A cargo drone stands on the four ends of two horizontal metal tubes. Each end needs something that meets the ground first, grips it, and closes the tube against mud.

The tube is 25.4 mm in diameter. From its cut end, 30 mm is free before a clamp begins. That clamp reaches 15.9 mm below the tube's axis and must not touch hard ground.

In a hard landing each end takes 540 N, pressing across the tube. The part must stay on when the aircraft is dragged sideways, yet a dealer should be able to replace it by hand. It sees sun, rain, fertiliser dust and frost. Make 800 a year.

The load comes from the side of the tube, so the cushion has to surround it and not just cap it. I press a thick cup in EPDM, which stands sun and weather.

At 46 mm in diameter it holds the tube's axis 23 mm off the ground, and the clamp 7 mm clear. That leaves about 10 mm of rubber under the tube to take the landing.

The bore is 24.4 mm on a 25.4 mm tube. The 1 mm stretch holds the foot without glue or screw, and a dealer can still twist it off. It covers 27 mm of tube, 3 mm short of the clamp. A 5 mm floor closes the end against mud.

The outer rim has an 8 mm radius, so the foot rides over stubble when dragged. A small lead-in at the mouth starts it on the tube. The plain cup shape comes out of a simple shut mould over one core.

The part in build123d (millimetres):

```python
"""Foot: z runs along the tube's axis, from the open mouth at z = 0 to the closed end; the tube's cut end lies at z = 27."""

import math
from build123d import *

LEAD_IN = 0.5
FOOT_D = 46
FOOT_L = 32
SKID_D = 25.4
UP = Location()
ON_FLOOR = (Align.CENTER, Align.CENTER, Align.MIN)


def near(shapes, *points):
    return [shapes.sort_by_distance(point)[0] for point in points]


def rounded(points, radius=0, plane=Plane.XY):
    """A closed outline; radius is one number or one for each corner."""
    radii = radius if isinstance(radius, (list, tuple)) else [radius] * len(points)
    clockwise = sum((b[0] - a[0]) * (b[1] + a[1]) for a, b in zip(points, [*points[1:], points[0]])) > 0
    with BuildSketch(plane) as sketch:
        Polygon(*(points[::-1] if clockwise else points), align=None)
        for point, r in zip(points, radii):
            if r:
                fillet(near(sketch.vertices(), point), r)
    return sketch.sketch


def spun(points, place=UP):
    """The solid of a (radius, z) outline."""
    with BuildPart() as part:
        revolve(rounded(points, plane=Plane.XZ), Axis.Z)
    return place * part.part


def bore(d, start, end, place=UP, lead=LEAD_IN):
    """A bore along z with a lead-in at its mouth, which is at start."""
    way = math.copysign(1, end - start)
    return spun([(0, start), (d / 2 + lead, start), (d / 2, start + way * lead), (d / 2, end), (0, end)], place)


FOOT_FLOOR = 5


def foot_skin():
    with BuildPart() as part:
        Cylinder(FOOT_D / 2, FOOT_L, align=ON_FLOOR)
        fillet(part.edges().group_by(Axis.Z)[-1], 8)
    return part.part


with BuildPart() as part:
    add(foot_skin())
    add(bore(SKID_D - 1, 0, FOOT_L - FOOT_FLOOR), mode=Mode.SUBTRACT)

result = part.part
```
